Wafer pods of 9 kg are parked on three pins each, which centre them by V grooves in their bases (SEMI E57). Design the pin. Heights are from the top of the beam that it stands on.

- Upper end: 12 mm across, domed to bear at 45° in the grooves. The pod's base rests 10 to 12 mm below the tip.
- That base must lie 2 to 4 mm above catch plates whose tops are at 19.05 mm.
- Beam: hollow, 30 mm high, with a 10 H7 seat reamed through both walls.
- The pin is fixed from below; no screw may show on top. A worn pin must be replaceable without lining up again.
- Load: 35 N from a pod (88 N x 80 / 200), and a hand's 250 N sideways at the tip.
- The pin touches pods in a cleanroom and is wiped with alcohol and water.
- 3600 a year.

Place and height both come from the beam, so the pin has a fitted shank and a shoulder. It is turned from 17 mm hexagon bar in stainless 304, which wears slowly against the pods and needs no coating that could flake.

The tip stands 33 mm above the beam: 19 mm of plate, 3 mm of gap and 11 mm of pin inside the pod. The hexagon fills the lowest 20 mm and takes a spanner. Its chamfers leave a round seating face of 16 mm.

The shank is 9.97 mm across and reaches through both walls of the beam, which keeps the pin upright. A new pin finds the same place. The shank ends 0.5 mm short of the beam's underside, so a washer and an M6 screw pull the shoulder down and don't bottom on the shank.

A hand at the tip gives 250 N x 33 mm = 8.3 N·m. On the shank's 97 mm³ that is 85 MPa, against about 205.

The part in CadQuery (millimetres):

```python
"""Coupling pin. A fitted shank, a hexagon that stands on the beam and takes a spanner, and the dome."""

from math import cos, radians, tan
import cadquery as cq

THREAD_PITCH = {4: 0.7, 5: 0.8, 6: 1, 10: 1.5}
DRILL_POINT = 118
BEAM_H = 30
PIN_D, PIN_H, PIN_FLANK_R, PIN_STRAIGHT, PIN_FLAT = 12, 13, 9, 4.8, 1.3
DATUM_UP = 50                     # top of the hexagon, from the beam's underside: the pod bridges two plates, which catch it if it rocks or lands askew
PIN_HEX, PIN_FOOT_H, HEX_CHAMFER = 17, DATUM_UP - BEAM_H, 2
PIN_BORE, PIN_FIT, SHANK_L, PIN_TAP, PIN_CHAMFER = 10, 0.03, BEAM_H - 0.5, 12, 0.5   # its seat is reamed through both walls of the beam
DRAFT = 1


def slope(height, angle=DRAFT):
    return height * tan(radians(angle))


def drill_depth(size, tap_depth):
    return tap_depth + 2 * THREAD_PITCH[size]


def blind_hole(size, depth, core, deep):
    """The room of a tapped or reamed hole under z = 0, with the drilled hole of radius core and the drill's point."""
    return (
        cq.Workplane("XZ")
        .polyline([(0, 0), (0, -deep - slope(core, 90 - DRILL_POINT / 2)), (core, -deep), (core, -depth),
                   (size / 2, -depth), (size / 2, 0)])
        .close()
        .revolve(360, (0, 0), (0, 1))
    )


def blind_thread(size, depth):
    return blind_hole(size, depth, (size - THREAD_PITCH[size]) / 2, drill_depth(size, depth))


tip, shank, corners = PIN_FOOT_H + PIN_H, (PIN_BORE - PIN_FIT) / 2, PIN_HEX / 2 + HEX_CHAMFER - PIN_CHAMFER
thread = blind_thread(6, PIN_TAP).rotate((0, 0, 0), (1, 0, 0), 180).translate((0, 0, -SHANK_L))
hexagon = cq.Workplane("XY").polygon(6, PIN_HEX / cos(radians(30))).extrude(tip, both=True)

pin = (
    cq.Workplane("XZ")
    .moveTo(0, tip)
    .lineTo(PIN_FLAT / 2, tip)
    .radiusArc((PIN_D / 2, PIN_FOOT_H + PIN_STRAIGHT), PIN_FLANK_R)
    .lineTo(PIN_D / 2, PIN_FOOT_H)
    .lineTo(corners - HEX_CHAMFER, PIN_FOOT_H)
    .lineTo(corners, PIN_FOOT_H - HEX_CHAMFER)
    .lineTo(corners, HEX_CHAMFER)
    .lineTo(corners - HEX_CHAMFER, 0)
    .lineTo(shank, 0)
    .lineTo(shank, -SHANK_L + PIN_CHAMFER)
    .lineTo(shank - PIN_CHAMFER, -SHANK_L)
    .lineTo(0, -SHANK_L)
    .close()
    .revolve(360, (0, 0), (0, 1))
    .intersect(hexagon)
    .cut(thread)
)

result = pin
```
